Squeeze a slotted steel hub on a 14 mm motor shaft, so that it carries 2.4 N m without slip at 3,000 rpm. The hub's four fingers are 16.98 mm outside and 10 mm long, up to a collar; one has a 2.3 mm radial hole at mid-length. The ring turns in a chamber of 49 mm. A hex key comes in from the side through an 8.5 mm hole, on a line at mid-length of the fingers that passes 14 mm from the axis. The gearbox ships without a motor, so the ring must neither slide off nor turn on the hub while slack. Customers tighten it themselves. Yearly quantity: 800.

One screw is all the customer should have to tighten, so the ring is slit on one side and an M4 screw crosses the slit 14 mm off the axis. At 4.4 N m it pulls about 5.5 kN, and 0.15 × 5,500 × 0.014 gives 11.5 N m of grip, ample for 2.4 N m.

The slit is 1.2 mm wide and runs on past the bore, leaving a hinge of 3.7 mm so that the ring closes easily. That flexing and the screw's thread call for tempered 42CrMo4.

The ring is 39 mm outside, which clears the chamber by 5 mm a side, and 10 mm wide to cover the fingers. A flat on the far side makes up for about 60% of the imbalance from the slit and the screw's pocket and holes, counted with the screw in. The 20 g mm left over pull with 2 N at 3,000 rpm, which the shaft's bearings carry easily. A reamed 2 mm hole goes through it to the bore, for a spring pin that reaches into the finger's hole and keeps the slack ring on. It is turned, slit last and nickel plated.

CAD program (OpenSCAD, mm):

```openscad
// Clamp ring.

$fn = 192;

EDGE = 0.3;  // broken edges
SCREW = 4;  // ISO 4762 M4, class 12.9
SCREW_CLEAR = 4.5;
JOURNAL_D = 17;
RING_D = 39;
RING_W = 10;
SLIT_W = 1.2;
SLIT_END = 15.2;
RING_FLAT = 17.5;  // partly balances the screw's side
RING_FLAT_ANGLE = 30;
CLAMP_OFFSET = 14;
CLAMP_SEAT = 4;  // from the slit to the screw's head
CLAMP_POCKET_W = 7.5;  // the head's pocket
KEEPER_D = 2;

bore = JOURNAL_D / 2;
rim = RING_D / 2;
eps = 0.01;

// A slot along x, between the centres of its round ends
module slot(x1, x2, width) {
    hull()
        for (x = [x1, x2])
            translate([x, 0]) circle(d = width);
}

module blank() {
    rotate_extrude()
        hull() {
            translate([bore + EDGE, 0]) square([rim - bore - 2 * EDGE, RING_W]);
            translate([bore, EDGE]) square([rim - bore, RING_W - 2 * EDGE]);
        }
}

// Slit, open on the screw's side and ending in a round relief, and the balancing flat
module slit_and_flat() {
    translate([0, 0, -eps])
        linear_extrude(RING_W + 2 * eps) {
            slot(SLIT_END - RING_D, SLIT_END, SLIT_W);
            rotate(RING_FLAT_ANGLE)
                translate([RING_FLAT, -rim]) square([rim, RING_D]);
        }
}

// Clamp screw: a pocket for its head and clearance on one side of the slit, thread on the other
module clamp_screw() {
    translate([-CLAMP_OFFSET, -CLAMP_SEAT, RING_W / 2])
        rotate([90, 0, 0]) {
            linear_extrude(rim) slot(-rim, 0, CLAMP_POCKET_W);
            translate([0, 0, -CLAMP_SEAT]) cylinder(d = SCREW_CLEAR, h = CLAMP_SEAT + eps);
            translate([0, 0, -RING_D]) cylinder(d = SCREW, h = RING_D);
        }
}

// Reamed hole for the keeper pin
module keeper_hole() {
    rotate([0, 0, RING_FLAT_ANGLE])
        translate([0, 0, RING_W / 2])
            rotate([0, 90, 0]) {
                cylinder(d = KEEPER_D, h = RING_FLAT + eps);
                translate([0, 0, RING_FLAT - EDGE])
                    cylinder(r1 = KEEPER_D / 2, r2 = KEEPER_D / 2 + EDGE + eps, h = EDGE + eps);
            }
}

difference() {
    blank();
    slit_and_flat();
    clamp_screw();
    keeper_hole();
}
```
